Close off the open end of the rover's tub, front and rear with the same part. The battery and drives are behind it, so it comes off for service and must seal against dust and splashes.

Heights are from the tub's underside, widths from the centre line.
- Tub: 200 mm wide. The deck's underside is at 182 mm. A foam frame, 3 mm thick, lies on the ends of its floor and walls, and along the top it presses up against the deck.
- Lugs: M6 threads at ±136 mm, heights 43 and 79. They stand 2 mm proud of the tub. The bumper's feet go on over your part with the same screws, and each may press with 1.1 kN.
- Plastic fascia in front: screwed on from behind by 4.2 mm tapping screws at ±50, height 127, and ±110, height 165.
- A sheet nose is welded to the front.
- On the centre line: a 16 mm switch or socket at 62, and a lamp lead in a grommet for a 10 mm hole at 149.

80 a year.

It is a flat cover that everything at the tub's end is mounted on, so I make it a plain plate: 3 mm S235, laser cut, with the nose welded on before powder coating.

At the lugs it is 290 mm wide, which leaves 9 mm from the screws' centres to the edge. The bumper's feet press straight through it onto the lugs, so it is only squeezed there. Because the lugs stand proud, tightening the screws stops at 2 mm of foam and can't crush the seal.

Higher up it narrows to 244 mm, still 12 mm outside the upper fascia screws. The top edge is at 181.5 mm, so it slips under the deck with 0.5 mm to spare, and the foam behind it closes that gap.

Four 6.6 mm holes take the M6 screws and four 4.5 mm holes the fascia's. The 16 and 10 mm holes are on the centre line. As drawn, the 16 mm hole has no play for the switch's 16 mm thread, and 0.08 mm of powder all round narrows it to about 15.8 mm, so the switch can jam. It must be cut at 16.4 mm before the part is made. The outline is symmetrical, so one part fits both ends. Its corners are rounded to 5 mm.

CAD program (OpenSCAD, mm):

```openscad
// End panel, placed as at the front, which faces -y. z counts from the ground: the tub's underside is at z = 139.

$fn = 96;

CLEAR_4 = 4.5;
CLEAR_6 = 6.6;
TUB_Y = 370;
TUB_Z = 139;
TUB_T = 3;
DECK_Z = 324;
DECK_T = 3;
TUB_TOP = DECK_Z - DECK_T;
PANEL_X = 145;
EAR_TOP = 228;
KEY_Z = 201;
KEY_D = 16;
FASCIA_SCREWS = [for (p = [[50, 266], [110, 304]], side = [-1, 1]) [p[0] * side, p[1]]];
BUMPER_BOLTS = [[136, 182], [136, 218]];
GROMMET_D = 10;

BUMPER_HOLES = [for (p = BUMPER_BOLTS, side = [-1, 1]) [side * p[0], p[1]]];
KEY_AT = [0, KEY_Z];
LIGHT_LEAD = [0, 288];

// An outline from its right half.
function both_sides(half) =
    concat(half, [for (i = [len(half) - 1 : -1 : 0]) [-half[i][0], half[i][1]]]);

// Rounds the outer and inner corners of an outline.
module rounded(r) {
    offset(r = r) offset(delta = -r)
        offset(r = -r) offset(delta = r)
            children();
}

module holes(places, d) {
    for (at = places)
        translate(at) circle(d = d);
}

module end_panel() {
    translate([0, -TUB_Y, 0])
        rotate([90, 0, 0])
            linear_extrude(height = TUB_T)
                difference() {
                    rounded(5)
                        polygon(both_sides([
                            [PANEL_X, TUB_Z],
                            [PANEL_X, EAR_TOP],
                            [122, 250],
                            [122, TUB_TOP - 0.5]
                        ]));
                    holes(BUMPER_HOLES, CLEAR_6);
                    holes(FASCIA_SCREWS, CLEAR_4);
                    holes([KEY_AT], KEY_D);
                    holes([LIGHT_LEAD], GROMMET_D);
                }
}

end_panel();
```
